Boring errors would leave too much play between a table's ring gear and its pinion. This part carries the pinion's bearings, and the fitter uses it to set the mesh.

- It sits in a 30 mm bore of the gear case. The bore's centre lies 0.3 mm to the side of the nominal pinion axis, square to the line of centres.
- It must move the pinion at least 0.1 mm toward or away from the gear, then be locked by an M4 set screw that comes in radially 7 mm above its lower end.
- Two bearings, 19 mm outside and 5 mm wide: from 0 to 5 mm and from 9 to 14 mm above the lower end. Outer rings have a land from 16 mm diameter outward.
- The pinion's teeth turn directly above 14 mm.
- The pinion's lower end is coupled to a motor shaft that lies on the nominal pinion axis. The coupling takes 0.2 mm of offset.
- Only the lower end can be reached, by a tool of bought pattern.
- Tooth force 190 N; 100 a year.

I make it a sleeve whose bore is 0.3 off the centre of its outside. Turned by 20°, it shifts the pinion 0.3 × sin 20° ≈ 0.1 toward or away from the gear, and hardly at all sideways.

It is turned from free-cutting steel, with the bore cut in an offset chucking, and blackened. Steel keeps its shape under the point of the set screw. The outside is 29.98, so it still turns by hand in the 30 bore.

A rib 4 wide, bored 17, separates the bearings and touches only their outer rings. The sleeve is 13.5 long, so the upper bearing stands 0.5 proud and the teeth can't rub on the sleeve. The set screw bears in a groove of 29 diameter, 4.5 wide. Any burr it raises stays below the outside, and the sleeve can be reset or drawn out later. Two 2.5 holes in the lower face, 24.5 apart, take a pin spanner.

Without a mark, nothing shows the fitter which way the throw points. Half a turn round, the teeth mesh just as well, but the pinion sits 2 × 0.3 = 0.6 to the side of the motor's shaft, three times what the coupling takes. So the lower face has a drilled dot, 1.5 across and 0.5 deep, on the circle of the spanner holes where the wall is thickest; the dot is fitted toward the side to which the case's bore is offset. The fitter knows that side by the case's key hole for the coupling, which lies 8 off the middle toward it.

The part in CadQuery (millimetres):

```python
"""Eccentric."""

import cadquery as cq

EDGE = 0.5  # edge chamfers and lead-ins
SHAFT_PLAY = 0.02
PINION_BEARING_D = 19
PINION_BEARING_W = 5
PINION_SPAN = 9
PINION_UNDER = -21
PINION_STUB_L = 7
PINION_BEARINGS_AT = PINION_STUB_L + EDGE
ECCENTRIC_D, ECCENTRIC_THROW, ECCENTRIC_RIB_D = 30, 0.3, 17  # 20 degrees either way move the pinion 0.1 into or out of mesh
ECCENTRIC_GROOVE_D, ECCENTRIC_GROOVE_W, SPANNER_PITCH = 29, 4.5, 24.5
ECCENTRIC_L, ECCENTRIC_RIB_AT = -PINION_UNDER - PINION_BEARINGS_AT, (PINION_SPAN + PINION_BEARING_W) / 2
SPANNER_HOLE_D, SPANNER_HOLE_DEPTH = 2.5, 3
THROW_MARK_D, THROW_MARK_DEPTH = 1.5, 0.5


def pair(apart, middle=0):
    return [middle - apart / 2, middle + apart / 2]


def make_eccentric():
    """Carries the pinion's bearings. It is turned until the teeth just run free at their tightest place, and locked by a set screw in its groove."""
    d = ECCENTRIC_D - SHAFT_PLAY
    low = ECCENTRIC_RIB_AT - ECCENTRIC_GROOVE_W / 2
    floor, ceiling = pair(PINION_SPAN - PINION_BEARING_W, ECCENTRIC_RIB_AT)

    outside = cq.Workplane("XY", origin=(0, ECCENTRIC_THROW, 0)).circle(d / 2).extrude(ECCENTRIC_L).edges("%CIRCLE").chamfer(EDGE)
    groove = (
        cq.Workplane("XY", origin=(0, ECCENTRIC_THROW, low))
        .circle(ECCENTRIC_D / 2 + 1)
        .circle(ECCENTRIC_GROOVE_D / 2)
        .extrude(ECCENTRIC_GROOVE_W)
    )
    bore = cq.Workplane("XY").circle(ECCENTRIC_RIB_D / 2).extrude(ECCENTRIC_L)
    lower_seat = cq.Workplane("XY", origin=(0, 0, floor)).circle(PINION_BEARING_D / 2).extrude(-PINION_BEARING_W)
    upper_seat = cq.Workplane("XY", origin=(0, 0, ceiling)).circle(PINION_BEARING_D / 2).extrude(PINION_BEARING_W)
    sleeve = outside.cut(groove).cut(bore).cut(lower_seat).cut(upper_seat)
    sleeve = sleeve.faces("<Z or >Z").edges(cq.selectors.RadiusNthSelector(0)).chamfer(EDGE)

    spanner_holes = (
        cq.Workplane("XY")
        .pushPoints([(x, ECCENTRIC_THROW) for x in pair(SPANNER_PITCH)])
        .circle(SPANNER_HOLE_D / 2)
        .extrude(SPANNER_HOLE_DEPTH)
    )
    # fitted toward the side to which the case's bore is offset
    throw_mark = (
        cq.Workplane("XY")
        .center(0, ECCENTRIC_THROW + SPANNER_PITCH / 2)
        .circle(THROW_MARK_D / 2)
        .extrude(THROW_MARK_DEPTH)
    )
    return sleeve.cut(spanner_holes).cut(throw_mark)


result = make_eccentric()
```
